In twenty joints of a small walking robot, a ring has to clamp the inner race of a crossed-roller bearing against a collar on the output flange. The flange is 30 mm in diameter with an M30 × 0.5 thread. The inner race is 33.7 mm across its end face, and the outer race, which stands still, begins just outside it. Measured from that end face, a fixed cover with a hole of at least 36.4 mm surrounds the ring up to 2.5 mm, and a bracket that turns with the output lies across it at 3.5 mm. In a leg the ring passes on up to 130 N of body weight, and its share of a tilting moment of up to 18 Nm. 3,000 a year.

Space decides this ring. It is 36 mm across, which leaves at least 0.2 mm to the cover's hole, a narrow gap that also helps to keep grease in. It is 3 mm high, so the bracket passes 0.5 mm above it. That height still holds about five turns of the fine thread. Tilt presses on one half of the ring and, spread round it, has a lever of π/4 × 32 = 25 mm. Tilt and weight together load that half with 18 / 0.025 + 130 = 850 N. Half of five turns, 47 mm long and about 0.3 mm thick each, then sees some 12 MPa in shear.

A flat face would rub on the outer race. The ring therefore bears on a nose 33.6 mm across and 0.6 mm high, which touches the inner race only. It is turned from 7075 aluminium, with nose, bore and thread cut in one chucking so that the nose bears square.

There is no room for flats or a hexagon. Four holes 1.5 mm wide and deep, in the middle of the 3 mm wall, take a pin spanner. Nothing in the ring's shape stops it from working loose as the load tilts to and fro, so its thread is set in medium-strength thread locker. This goes into the ring's own clean thread, not onto the flange's: as the ring is screwed on, the flange then pushes the surplus outward, away from the rollers.

CAD program (FreeCAD, mm):

```python
"""Bearing nut 30."""

import math
import FreeCAD as App
import Part
from FreeCAD import Vector

NUT_WALL = 3
NUT_HEIGHT = 3
NUT_NOSE = 1.8
NUT_PIN = 1.5
BOND = 0.02
LEAD_IN = 0.3
FLANGE = 30


def round_about(radius, count, start=0):
    return [(radius * math.cos(a), radius * math.sin(a)) for a in (math.radians(start + 360 * k / count) for k in range(count))]


def turned(profile):
    """A body of revolution about z through (radius, z) corners."""
    points = [Vector(r, 0, z) for r, z in profile]
    face = Part.Face(Part.makePolygon(points + points[:1]))
    return face.revolve(Vector(0, 0, 0), Vector(0, 0, 1), 360)


def make_bearing_nut(flange):
    """Clamps the inner ring against the flange's collar; its nose touches that ring only, and a pin spanner turns it.
    The inner ring's end face is at z = 0, and the nut stands out from it toward -z.
    Medium-strength thread locker, put into the nut's own thread, keeps it from working loose."""
    outside = flange / 2 + NUT_WALL
    nose = flange / 2 + NUT_NOSE
    bore = (flange - BOND) / 2
    nut = turned([
        (bore, -NUT_HEIGHT),
        (bore, -LEAD_IN),
        (bore + LEAD_IN, 0),
        (nose - LEAD_IN, 0),
        (nose, -LEAD_IN),
        (nose, -2 * LEAD_IN),
        (outside, -2 * LEAD_IN),
        (outside, -NUT_HEIGHT),
    ])
    pins = [Part.makeCylinder(NUT_PIN / 2, NUT_PIN, Vector(x, y, -NUT_HEIGHT)) for x, y in round_about((flange + NUT_WALL) / 2, 4, 45)]
    return nut.cut(pins)


result = make_bearing_nut(FLANGE)
Part.show(result)
```
